Front half of a toy robot's rigid head and torso; 200,000 a year. Datum: middle of the hip line on the seam; x across, y back, z up; places are (x, z) in mm.
- Rear half, at y = 0: 1.6 mm sockets at (21, 68.7), (15, 129.3), (11, -11.2), the last two slotted. Sockets of 1.9 mm at (-21, 68.7), (-15, 129.3), (-11, -11.2), (±26.7, 40), (±30, 17). Screws of 2.2 mm reach y = -8 at (±25, 119), (±24.5, 83).
- Limb roots, 10 mm thick, turn about (±35, 56) and (±26, 0). Arms swing 65°; each has a 40° wide stop lug at radius 5.6 to 8.4, reaching y = -6.7 and pointing straight outward at mid-swing.
- A drive coil, 12.2 mm across, moves between (-13.7, 17) and (-13.7, 7) and reaches y = -22.5. The head of its screw, 6.4 mm across and 2.2 mm nearer the middle, reaches y = -24.6.
- Visor: 57 mm wide, z 80 to 129, seated at y = -13.5; eye lamps shine from behind it.
- Belly plate with holes at (0, 4) and (±11.5, 5).
- The seam holds two ear rings by their 33.6 mm necks, at (±35, 99.5). At x = 0 it lets out a turning propeller neck of 9.4 mm on top and a pedestal stem of 6.8 mm below.
- Behind y = -5.3, two loops of the drive's slider, 8.6 mm high, reach out to x = ±30.9 and move between z = 61 and 51.
- Front covers of shoulders and hips enter by 5 mm bosses on the limbs' axes; screws from behind draw them to the rear half.
- Eye mask: screwed on from behind at (±21.5, 99). Medallion: 13 mm across, at (0, 38), seated at y = -29.5. Necklace: 1.4 mm tabs at (±18.3, 38) and (0, 20.8), 1.6 mm pegs at (±11.4, 60) and (±13, 66).
- Falls from 0.8 m.

Head and torso are one ABS moulding with 1.5 mm walls, pulled toward the front. Ten pegs, 1.5 mm thick and 2.5 mm long, enter the rear half. Three of them locate, and the rest back the walls where the sockets are wide. Four 4.4 mm bosses take the screws.

At each limb a round lobe, 22 mm across, stands 5.3 mm from the seam, which leaves the root 0.3 mm. The shoulder lobes have slots of 110°. The 40° lug swings through 65°, so a forced arm stops 2.5° past either end.

The wall is thinned to 1.0 mm inside where the coil comes down. The visor sinks into a recess, whose floor has a 36 by 39 mm window for the eye lamps. Three 5.6 mm studs on the belly place its plate.

CAD program (build123d, mm):

```python
"""Front shell."""

import math
from bisect import bisect
from functools import cache
from build123d import *

FRONT, REAR = -1, 1
WALL = 1.5
DRAFT = 0.6
FAR = 45  # a cutter's reach, beyond every skin
PILOT_D = 1.75
CLEAR_D = 2.4
BOSS_D = 4.4
EAR = (35, 99.5)
EAR_TILT = 3.5
HEAD_SIDE = [(35, 80, 119, 19.5, 0.56), (25, 76, 127.5, 26, 0.58), (13, 73.7, 132.4, 29.5, 0.6), (0, 73, 134, 30.5, 0.6)]
HEAD_ROWS = [(way * x, z0, z1, depth, full, depth, full) for way, rows in ((-1, HEAD_SIDE), (1, HEAD_SIDE[-2::-1])) for x, z0, z1, depth, full in rows]
NECK_ROWS = [(65, -16, 16, 17, 0.66, 16, 0.66), (84, -16, 16, 17, 0.66, 16, 0.66)]
TORSO_ROWS = [(z, -half, half, *rest) for z, half, *rest in [
    (-14, 8, 8, 0.6, 8, 0.6), (-12, 16.5, 15, 0.62, 15, 0.66), (-7, 24, 22, 0.64, 20.5, 0.74), (1, 29.5, 27.5, 0.65, 24, 0.84),
    (15, 32.5, 30.5, 0.66, 25, 0.9), (37, 29, 29.5, 0.72, 25, 0.95), (56, 30.5, 27, 0.8, 25, 0.95), (65, 30, 23.5, 0.8, 23.5, 0.95),
    (69.5, 26.5, 20.5, 0.76, 21, 0.86), (71.5, 20, 18.5, 0.7, 18.5, 0.74)]]
SHOULDER, HIP = (35, 56), (26, 0)
LOBE_R, LOBE_GAP, LOBE_PLAY = 11, 5.3, 0.3
LOBE_FACE = LOBE_GAP + WALL
ROOT_HALF = 5
COVER_BOSS_D = 5
ARM_SWING = 65
LUG_RADII, LUG_ANGLE, OVERTRAVEL = (5.6, 8.4), 40, 2.5  # a forced limb meets a stop this many degrees past its stroke
HEAD_SCREWS = [(way * x, z) for x, z in ((25, 119), (24.5, 83)) for way in (1, -1)]
SEAM_PEGS = [(way * x, z) for x, z in ((15, 129.3), (21, 68.7), (26.7, 40), (30, 17), (11, -11.2)) for way in (1, -1)]
SEAM_PEG_D, SEAM_PEG_LENGTH, SEAM_BOSS_D = 1.5, 2.5, 3.4
EAR_NECK_R = 16.8
VISOR_HALF, VISOR_TOP, VISOR_BOTTOM, VISOR_FLOOR, VISOR_CORNER_R = 28.5, 129, 79, -13.5, 17
MASK_SCREWS = [(21.5, 99), (-21.5, 99)]
FACE_WINDOW = (36, 39, 104.5)  # wide, high, middle
EYE = (12.5, 104.5)
TRIM_FACE = 1.5
MEDALLION_Z = 38
MEDALLION_D = 13
MEDALLION_RIM_R = 8.2
MEDALLION_SEAT = -29.5
CHEST_PAD_RADII, CHEST_PAD_ANGLE = (10.7, 15.3), 27
NECKLACE_TABS = [(0, 17.6, -21.1), (180, 17.6, -21.1), (270, 16.5, -27.3)]  # bearing and inner radius from the medallion, y of the tip
TAB_ANGLE = 15
TAB_T = 1.4
BARB = 0.5
CORD = [(17, 44), (13, 53), (11.4, 60), (13, 66), (17, 70.5), (18.8, 74)]
CORD_PEGS, CORD_PEG_D, CORD_PEG_LENGTH = [(way * x, z) for x, z in CORD[2:4] for way in (1, -1)], 1.6, 2.6
BELLY_STUDS, STUD_D, STUD_HEIGHT, STUD_CROWN_R = [(-11.5, 5), (0, 4), (11.5, 5)], 5.6, 2.3, 6
TRIM_EDGE = {FRONT: [(0, 21), (8, 19.5), (14, 13), (19, 4), (23.5, -5), (27, -14)], REAR: [(0, 21), (8, 19.5), (13.5, 12), (17, 2), (20.5, -7), (23, -16)]}  # (depth, z)
FLANK_RIB_HALF = 1.6  # a white strip of the shells parts the hip trims
WAIST_RIPPLES = [(30.7, 26), (29.7, 30.5), (29.1, 35)]
ARM_PIN_D = 4.4
CRANK_Z = 12
THROW = 5
SLIDER_BACK = -12.7
SLIDER_T = 2.6
LOOP_HALF = 4.3
LOOP_NOSE = 1.4
LOOP_PLAY = 0.2
COIL_X = -13.7
COIL_RELIEF, COIL_RELIEF_D = 0.5, 15  # the front shell is this much thinner inside, where the coil comes down
STEM_D = 6.8
NECK_D = 9.4


def polar(r, angle, about=(0, 0)):
    return about[0] + r * math.cos(math.radians(angle)), about[1] + r * math.sin(math.radians(angle))


def bearing_of(a, b):
    return math.degrees(math.atan2(b[1] - a[1], b[0] - a[0]))


ARM_LEVER = THROW / math.sin(math.radians(ARM_SWING / 2))
ARM_PIN = polar(ARM_LEVER, 180 - ARM_SWING / 2, SHOULDER)
CRANK_PIN = (0, CRANK_Z + THROW)
SLIDER_FRONT = SLIDER_BACK - SLIDER_T
ARM_LOOP_X = ARM_PIN[0] + (ARM_PIN_D + LOOP_PLAY) / 2 + LOOP_NOSE
COIL = (COIL_X, CRANK_PIN[1])
SHOULDERS, HIPS = ([(way * x, z) for way in (1, -1)] for x, z in (SHOULDER, HIP))


def eased(rows, count=200):
    """Rows at even steps, on curves that pass through the given ones and never overshoot them."""
    steps = [math.hypot(b[0] - a[0], max(abs(v - u) for u, v in zip(a[1:], b[1:]))) for a, b in zip(rows, rows[1:])]
    rates = [[(v - u) / h for u, v in zip(a, b)] for a, b, h in zip(rows, rows[1:], steps)]
    slopes = [rates[0], *([2 * p * q / (p + q) if p * q > 0 else 0 for p, q in zip(a, b)] for a, b in zip(rates, rates[1:])), rates[-1]]
    out = []
    for i in range(count):
        s, k = i * sum(steps) / (count - 1), 0
        while k < len(steps) - 1 and s > steps[k]:
            s, k = s - steps[k], k + 1
        t, h = s / steps[k], steps[k]
        out.append([(1 + 2 * t) * (1 - t) ** 2 * a + t * (1 - t) ** 2 * h * p + t * t * (3 - 2 * t) * b + t * t * (t - 1) * h * q for a, b, p, q in zip(rows[k], rows[k + 1], slopes[k], slopes[k + 1])])
    return out, sum(steps)


def row_at(fine, station, grow):
    """The row at a station of the skin that lies grow outside the given one."""
    row = [station]
    for column, outward in enumerate((-1, 1, 1, 0, 1, 0), 1):
        curve = []
        for before, here, after in zip(fine[:1] + fine, fine, fine[1:] + fine[-1:]):
            normal = math.atan2(after[column] - before[column], after[0] - before[0])
            curve.append((here[0] - outward * grow * math.sin(normal), here[column] + outward * grow * math.cos(normal)))
        k = min(max(bisect([s for s, _ in curve], station), 1), len(curve) - 1)
        (s0, v0), (s1, v1) = curve[k - 1], curve[k]
        row.append(v0 + (v1 - v0) * (station - s0) / (s1 - s0))
    return row


def section(row, side, place, past):
    """One half of a cross-section. It starts a little past the parting and leans in from there, for draft."""
    station, start, end = row[:3]
    depth, full = row[3:5] if side == FRONT else row[5:7]
    middle, half, rise = (start + end) / 2, (end - start) / 2, full * (depth + past)
    quarter = [(half, -past), (half - 0.03 * rise, rise - past), (full * half, depth)]
    poles = [place(station, middle + u, v) for u, v in quarter + [(-u, v) for u, v in reversed(quarter)]]
    poles = [(x, side * v, z) for x, v, z in poles]
    return Wire([Edge.make_bspline(poles, [0, 0, 0, 0, 1, 1, 2, 2, 2, 2], 3), Edge.make_line(poles[-1], poles[0])])


def plain(station, across, depth):
    return across, depth, station


def skin(rows, side, grow, place=plain, past=1.0):
    """The solid half of a lofted body, grow outside its rows (inside, if negative); it reaches past the parting."""
    fine, length = eased(rows)
    first, last, count = fine[0][0], fine[-1][0], max(round(length / 4), 12)
    stations = [fine[round(k * (len(fine) - 1) / (count - 1))][0] for k in range(count)]
    return Solid.make_loft([section(row_at(fine, s + grow * (2 * s - first - last) / (last - first), grow), side, place, past + grow / 10) for s in stations])


@cache
def head(side, grow=0):
    lean = math.tan(math.radians(EAR_TILT))
    return skin(HEAD_ROWS, side, grow, lambda x, z, depth: (x * (1 + (lean * (z - EAR[1]) - 0.012 * depth) / EAR[0]), depth, z), past=1.4)


@cache
def neck(side, grow=0):
    return skin(NECK_ROWS, side, grow, past=0.6)


def drafted_ends(rows):
    """Tilts a body's two flat ends, for draft."""
    middle, half = (rows[0][0] + rows[-1][0]) / 2, (rows[-1][0] - rows[0][0]) / 2
    return lambda z, x, depth: (x, depth, z - 0.014 * depth * (z - middle) / half)


@cache
def torso(side, grow=0):
    return skin(TORSO_ROWS, side, grow, drafted_ends(TORSO_ROWS))


def hull(side, grow=0):
    return [head(side, grow), neck(side, grow), torso(side, grow)]


def block(xs, ys, zs):
    return Solid.make_box(*(abs(b - a) for a, b in (xs, ys, zs)), Plane((min(xs), min(ys), min(zs))))


def past_seam(side):
    """What lies beyond the parting of a half shell."""
    return block((-200, 200), (0, -side * 10), (-200, 200))


def post(place, d, y0, y1, draft=DRAFT):
    """A round along y: d across at y0, widening toward y1 by the draft (narrowing, if negative)."""
    base, length = Plane((place[0], y0, place[1]), x_dir=(0, 0, 1), z_dir=(0, y1 - y0, 0)), abs(y1 - y0)
    if not draft:
        return Solid.make_cylinder(d / 2, length, base)
    return Solid.make_cone(d / 2, d / 2 + length * math.tan(math.radians(draft)), length, base)


def pin(place, d, y0, y1):
    return post(place, d, y0, y1, 0)


def upright(d, z0, z1, x=0):
    """A round along z."""
    return Solid.make_cylinder(d / 2, abs(z1 - z0), Plane((x, 0, min(z0, z1))))


def pilot(place, y0, y1):
    return post(place, PILOT_D, y0, y1, -0.5)


def slab(sketch, y0, y1, draft=0):
    """A sketch in (x, z), drawn from y0 to y1; it narrows on the way by the draft (widens, if negative)."""
    solids = [Solid.extrude(Plane.XZ.offset(-y0) * face, (0, y1 - y0, 0)) for face in sketch.faces()]
    if draft:
        base = Plane((0, y0, 0), z_dir=(0, y1 - y0, 0))
        solids = [s.draft([f for f in s.faces() if abs(f.normal_at().Y) < 0.5], base, draft) for s in solids]
    return solids[0] if len(solids) == 1 else Compound(solids)


def panel(xs, zs, radius=0):
    with BuildSketch() as sketch:
        with Locations((sum(xs) / 2, sum(zs) / 2)):
            Rectangle(abs(xs[1] - xs[0]), abs(zs[1] - zs[0]))
        if radius:
            fillet(sketch.vertices(), radius)
    return sketch.sketch


def link(a, b, width):
    with BuildSketch() as sketch:
        with Locations(((a[0] + b[0]) / 2, (a[1] + b[1]) / 2)):
            SlotCenterToCenter(math.dist(a, b), width, rotation=bearing_of(a, b))
    return sketch.sketch


def ring_sector(place, radii, middle, angle):
    with BuildSketch() as sketch:
        Polygon(place, *[polar(3 * radii[1], middle + way * angle / 2, place) for way in (-1, 0, 1)], align=None)
        with Locations(place):
            Circle(radii[1], mode=Mode.INTERSECT)
            Circle(radii[0], mode=Mode.SUBTRACT)
    return sketch.sketch


def ear_seat(way):
    return Location((way * EAR[0], 0, EAR[1]), (0, way * (90 + EAR_TILT), 0))


def limb_gaps(side, pivots, depth=LOBE_GAP):
    return [post(pivot, 2 * (LOBE_R + LOBE_PLAY), side * depth, -side * 3) for pivot in pivots]


def seam_openings(side):
    """What the seam leaves open: for the limbs, the ears, the propeller and the pedestal."""
    ears = [ear_seat(way) * upright(2 * EAR_NECK_R + 0.3, -4, 4) for way in (1, -1)]
    return [*limb_gaps(side, SHOULDERS + HIPS), *ears, upright(NECK_D + 0.8, 130, 138), upright(STEM_D + 1.2, -18, -11)]


def lobes(side):
    return [post(pivot, 2 * LOBE_R, side * LOBE_FACE, side * LOBE_GAP) for pivot in SHOULDERS + HIPS]


def stop_slots(side):
    """A lug on each face of an arm's root runs in one; their ends stop a forced arm."""
    radii, angle = (LUG_RADII[0] - 0.3, LUG_RADII[1] + 0.3), ARM_SWING + LUG_ANGLE + 2 * OVERTRAVEL
    return [slab(ring_sector(pivot, radii, outward, angle), side * ROOT_HALF, side * (LOBE_FACE + 0.5)) for pivot, outward in zip(SHOULDERS, (0, 180))]


def ripples(side):
    return [post((way * (x + 2.6), z), 6, 0, side * 16) for x, z in WAIST_RIPPLES for way in (1, -1)]


def visor_outline(grow=0):
    half, crown, chin = VISOR_HALF + grow, VISOR_TOP + grow, VISOR_BOTTOM - grow
    with BuildSketch() as sketch:
        with BuildLine():
            top, low = (half - 2.5, crown - 5), (half - 3, chin - 1)
            ThreePointArc((-top[0], top[1]), (0, crown), top)
            ThreePointArc((-low[0], low[1]), (0, chin + 1.5), low)
            for way in (1, -1):
                ThreePointArc((way * top[0], top[1]), (way * half, EYE[1] - 1.5), (way * low[0], low[1]))
        make_face()
        fillet(sketch.vertices(), VISOR_CORNER_R + grow)
    return sketch.sketch


def chest_pads(grow=0):
    """The six pads and the round rim that show through the necklace."""
    inner, outer = CHEST_PAD_RADII
    with BuildSketch() as sketch:
        add([ring_sector((0, MEDALLION_Z), (inner - grow, outer + grow), bearing, CHEST_PAD_ANGLE + 2 * math.degrees(grow / inner)) for bearing in range(30, 360, 60)])
        fillet(sketch.vertices(), 0.5 + grow)
        with Locations((0, MEDALLION_Z)):
            Circle(MEDALLION_RIM_R + grow)
    return sketch.sketch


def on_skin(body, side, place):
    """The point of a skin that lies over a place, and its normal there."""
    return max(body.find_intersection_points(Axis((place[0], 0, place[1]), (0, side, 0))), key=lambda hit: side * hit[0].Y)


def belly_stud(place):
    foot, normal = on_skin(torso(FRONT), FRONT, place)
    with BuildPart() as stud:
        add(pin(place, STUD_D, foot.Y + 3, -FAR))
        with Locations(foot + normal * (STUD_HEIGHT - STUD_CROWN_R)):
            Sphere(STUD_CROWN_R, mode=Mode.INTERSECT)
    return stud.part


def cord_pegs(d, length):
    return [pin(place, d, on_skin(torso(FRONT), FRONT, place)[0].Y + length, -FAR) for place in CORD_PEGS]


def flank_strips(side, half, top):
    return [block((way * 20, way * FAR), (-side * 3, side * half), (LOBE_R - 3, top)) for way in (1, -1)]


def flank_ribs(side):
    with BuildPart() as ribs:
        add(flank_strips(side, FLANK_RIB_HALF, TRIM_EDGE[side][0][1]))
        add(torso(side, TRIM_FACE), mode=Mode.INTERSECT)
    return ribs.part


def necklace_tab(bearing, inner, outer, wider=0):
    return ring_sector((0, MEDALLION_Z), (inner, outer), bearing, TAB_ANGLE + wider)


def cover_boss_hole(pivot):
    return post(pivot, COVER_BOSS_D + 0.1, -LOBE_GAP + 1, -FAR)


def coil_relief():
    """Room for the crank spring's coil at the bottom of the slider's stroke."""
    with BuildPart() as relief:
        add(post((COIL_X, COIL[1] - 2 * THROW), COIL_RELIEF_D, -FAR, SLIDER_FRONT))
        add(torso(FRONT, COIL_RELIEF - WALL), mode=Mode.INTERSECT)
    return relief.part


@cache
def make_front_shell():
    with BuildPart() as room:
        add(hull(FRONT, -WALL))
        add(slab(visor_outline(WALL), VISOR_FLOOR + WALL, -FAR, -DRAFT), mode=Mode.SUBTRACT)
        add([post(place, BOSS_D, 0, -25) for place in HEAD_SCREWS], mode=Mode.SUBTRACT)
        add([post(place, SEAM_BOSS_D, 0, -25) for place in SEAM_PEGS], mode=Mode.SUBTRACT)
        add([post(pivot, 10, -LOBE_GAP, -30) for pivot in HIPS], mode=Mode.SUBTRACT)
        add(post((0, MEDALLION_Z), 5.6, MEDALLION_SEAT + 4, -FAR), mode=Mode.SUBTRACT)
        for x in (ARM_LOOP_X - LOOP_HALF, LOOP_HALF - ARM_LOOP_X):  # the way of the slider's upper loops
            add(slab(link((x, ARM_PIN[1] - 2 * THROW), (x, ARM_PIN[1]), 2 * LOOP_HALF + 0.6), 0, -LOBE_GAP, DRAFT))
        add(coil_relief())
    with BuildPart() as reliefs:
        add(slab(chest_pads(), -20, -FAR))
        add(torso(FRONT, TRIM_FACE + 0.2), mode=Mode.INTERSECT)
        add([flank_ribs(FRONT), *[belly_stud(place) for place in BELLY_STUDS]])
    with BuildPart() as face:
        add([head(FRONT), neck(FRONT)])
        add(slab(visor_outline(), VISOR_FLOOR, -FAR, -DRAFT), mode=Mode.SUBTRACT)
        fillet([edge for edge in face.edges(Select.LAST) if edge.bounding_box().max.Y < VISOR_FLOOR - 0.5], 0.45)
    with BuildPart() as shell:
        add([face.part, torso(FRONT)])
        add(lobes(FRONT))
        add(reliefs.part)
        add(room.part, mode=Mode.SUBTRACT)
        add(seam_openings(FRONT), mode=Mode.SUBTRACT)
        add(ripples(FRONT) + stop_slots(FRONT), mode=Mode.SUBTRACT)
        # the window for the eye lamps, in the floor of the visor's recess
        wide, high, middle = FACE_WINDOW
        add(slab(panel((-wide / 2, wide / 2), (middle - high / 2, middle + high / 2), 8), -5, -20), mode=Mode.SUBTRACT)
        add([pin(place, CLEAR_D, -10, -15) for place in MASK_SCREWS], mode=Mode.SUBTRACT)
        add([pilot(place, 0, -11.5) for place in HEAD_SCREWS], mode=Mode.SUBTRACT)
        add([cover_boss_hole(pivot) for pivot in HIPS], mode=Mode.SUBTRACT)
        add([pin(pivot, COVER_BOSS_D + 0.1, 0, -10) for pivot in SHOULDERS], mode=Mode.SUBTRACT)
        # seats of medallion and necklace
        add(pin((0, MEDALLION_Z), MEDALLION_D + 0.2, MEDALLION_SEAT, -FAR), mode=Mode.SUBTRACT)
        add(pin((0, MEDALLION_Z), 3.06, -20, -FAR), mode=Mode.SUBTRACT)
        add([slab(necklace_tab(bearing, r - BARB, r + TAB_T + 0.1, 1), -18, -FAR) for bearing, r, _ in NECKLACE_TABS], mode=Mode.SUBTRACT)
        add(cord_pegs(CORD_PEG_D + 0.08, CORD_PEG_LENGTH + 2), mode=Mode.SUBTRACT)
        add(past_seam(FRONT), mode=Mode.SUBTRACT)
        add([pin(place, SEAM_PEG_D, 0, SEAM_PEG_LENGTH) for place in SEAM_PEGS])
    return shell.part


result = make_front_shell()
```
